In a six-rotor drone, each rotor is carried by a thin tube. A pair of these pieces, one on each side of the tube, joins it to a bracket at the aircraft's centre. Measure x outward from the aircraft's centre and z from the tube's axis.

1. Tube: aluminium, 40 mm outside, 0.8 mm wall, starting at x = 134.
2. Bracket: a channel open outward, its web's inner face at x = 95.5. Its flanges are 29 mm apart inside, centred at z = -28.5, and end at x = 110.
3. Load: 49 N upward at x = 600, shared by the pair.
4. Room below: a plastic skin, curved at 48.5 mm radius about x = 120, z = 0. It runs into a sleeve of 59 mm bore round the tube.
5. The joint is permanent. 1,800 pieces a year.

The pair has to bring 24 N m down from the tube's axis into a low channel. I cut each piece flat from 1.5 mm 6061-T6, which welds well to the tube, and leave it unbent.

The top edge lies along the middle of the tube's side for 71 mm, from x = 134 to 205. There the upward force runs along the tube's wall and doesn't dent it. Bending on that weld is about 16 MPa in the 0.8 mm wall. The lower edge steps up with the skin and leaves a 5 mm tip, so the stiffness fades out along the tube.

The back is 28.8 mm high and slips between the flanges with 0.1 mm to spare at each. A 12 mm slot runs through the middle. Just outside the channel the two pieces have 385 mm³ of section modulus, so 49 N × 489 mm gives 62 MPa. Welded 6061 yields at about 110 MPa.

CAD program (CadQuery, mm):

```python
"""Spar gusset. x along the spar and y up from its axis; its top edge is welded to the tube's side, its back into the foot."""

import math

import cadquery as cq

BELLY_Z = 362
ROUTED_R = 3  # inside corners of the plates
STUB_H = 50
STUB_Z = BELLY_Z + STUB_H
FRAME_T, FRAME_H, BELLY_PLATE_T = 1.5, 35, 1
GEAR_SLEEVE_L = 3
FOOT_R = 94
FOOT_END = 110
FOOT_H = FRAME_H - 2 * FRAME_T
SPAR_START = 134
GUSSET_HEEL, GUSSET_EDGE, GUSSET_END, GUSSET_TIP = 119, [(144, -36), (170, -15)], 205, 5  # the lower edge follows the hull into the stub
GUSSET_STEP, GUSSET_SLOT, GUSSET_SLOT_W, GUSSET_PLAY = (128, -9), [(108, -28.5), (128, -26)], 12, 0.1
BELLY_PLATE_Z = BELLY_Z + GEAR_SLEEVE_L
BELLY_TOP = BELLY_PLATE_Z + BELLY_PLATE_T
FRAME_Z = BELLY_TOP + FRAME_H / 2

back, (low, high) = FOOT_R + FRAME_T + GUSSET_PLAY, (FRAME_Z - STUB_Z + side * (FOOT_H / 2 - FRAME_T - GUSSET_PLAY) for side in (-1, 1))
gusset = (
    cq.Workplane("XY")
    .polyline([(back, low), (GUSSET_HEEL, low), *GUSSET_EDGE, (GUSSET_END, -GUSSET_TIP), (GUSSET_END, 0), (SPAR_START, 0), GUSSET_STEP,
               (FOOT_END + 1, high), (back, high)])
    .close()
    .extrude(FRAME_T)
    .edges("|Z").edges("<X").fillet(FRAME_T)
)
corners = [gusset.edges(cq.selectors.NearestToPointSelector((x, y, FRAME_T / 2))).val() for x, y in (GUSSET_STEP, *GUSSET_EDGE)]
gusset = gusset.newObject(corners).fillet(ROUTED_R)

(x0, y0), (x1, y1) = GUSSET_SLOT
slot = (
    cq.Workplane("XY")
    .center((x0 + x1) / 2, (y0 + y1) / 2)
    .slot2D(math.hypot(x1 - x0, y1 - y0) + GUSSET_SLOT_W, GUSSET_SLOT_W, math.degrees(math.atan2(y1 - y0, x1 - x0)))
    .extrude(FRAME_T)
)

result = gusset.cut(slot)
```
